What pulls the cord of this badge reel home is a spring inside its spool. The cord winds at a radius of 12.6 mm and turns the spool 8.8 times over its travel. The spring must pull the cord with at least 0.4 N when it is in and at most 1.0 N when it is fully out, for 10,000 pulls.

Room, from the spool's axis: a fixed post, 4.4 mm across with a 1 mm slot right through it, and rib tips at a radius of 9.6 mm. Along the axis there are 6.3 mm. The inner end is held by the post and its slot. The outer end is held by a pillar on the spool, 0.8 mm thick and 3.4 mm long with round ends, lying along the rim with its inner face at a radius of 9.6 mm. Both ends must hold without screws.

We make 20,000 reels a year, for indoor use.

The pull may little more than double over 8.8 turns, so the spring has to be long and soft. It is a spiral of extra-hard 301 stainless strip, 0.1 x 6 mm and about 1,010 mm long, which gives 0.61 N mm a turn.

With the cord in, it sits 9.5 turns from its free form: 5.8 N mm, or 0.46 N on the cord. Fully out, it gives 11.2 N mm, or 0.89 N. The stress is then about 1.1 GPa, in strip of 1.85 GPa. Some 25 coils lie between post and ribs at rest, and about four turns are left at full travel, so the pack never pulls tight on its hooks.

The inner end passes through the post's slot and hooks behind it. The outer end wraps round the pillar. All these bends have an inside radius of 0.4 mm, four times the thickness, so that hard strip does not crack. The strip is coiled on a former and then stress-relieved.

CAD program (CadQuery, mm):

```python
"""Power spring."""

import math

import cadquery as cq

CAVITY_R = 9.6
PILLAR_L = 3.4
PILLAR_T = 0.8
POST_D = 4.4
STRIP_T = 0.1
STRIP_W = 6
STRIP_COILS = 25
FIRST_COIL_R = 3.3
CURL_R = (PILLAR_T + STRIP_T) / 2
TANG_X, TANG_TIP, HOOK_TIP = POST_D / 2, 0.5, 0.3


def left(heading):
    """The unit vector to the left of a heading in degrees."""
    a = math.radians(heading)
    return cq.Vector(-math.sin(a), math.cos(a))


def course(start, heading, moves):
    """A strip's outline, out and back along its centre line: a number runs straight on, (degrees, radius) bends to the left."""
    back = [(-move[0], move[1]) if isinstance(move, tuple) else move for move in reversed(moves)]
    at = cq.Vector(*start) - left(heading) * (STRIP_T / 2)
    outline = cq.Workplane("XY").moveTo(at.x, at.y)
    for leg in (moves, back):
        for move in leg:
            if isinstance(move, tuple):
                angle, radius = move
                r = math.copysign(radius, angle) + STRIP_T / 2
                centre = at + left(heading) * r
                mid = centre - left(heading + angle / 2) * r
                heading += angle
                at = centre - left(heading) * r
                outline = outline.threePointArc((mid.x, mid.y), (at.x, at.y))
            else:
                at = at + left(heading - 90) * move
                outline = outline.lineTo(at.x, at.y)
        # across the end of the strip
        at = at + left(heading) * STRIP_T
        heading += 180
        outline = outline.lineTo(at.x, at.y)
    return outline.close()


def power_spring_course():
    """From the tang's hook behind the post, through its slot, round the spiral and round the pillar."""
    first, last, halves = TANG_X + CURL_R, CAVITY_R - STRIP_T / 2, 2 * STRIP_COILS
    crossings = [first] + [FIRST_COIL_R + k * (last - FIRST_COIL_R) / (halves - 1) for k in range(halves)]
    spiral = [(180, (a + b) / 2) for a, b in zip(crossings, crossings[1:])]
    run = PILLAR_L - PILLAR_T
    moves = [TANG_TIP, (-90, CURL_R), 2 * TANG_X, (90, CURL_R), *spiral, run / 2, (-180, CURL_R), run, (-90, CURL_R), HOOK_TIP]
    return (-first, -2 * CURL_R - TANG_TIP), 90, moves


spring = course(*power_spring_course()).extrude(STRIP_W / 2, both=True)

result = spring
```
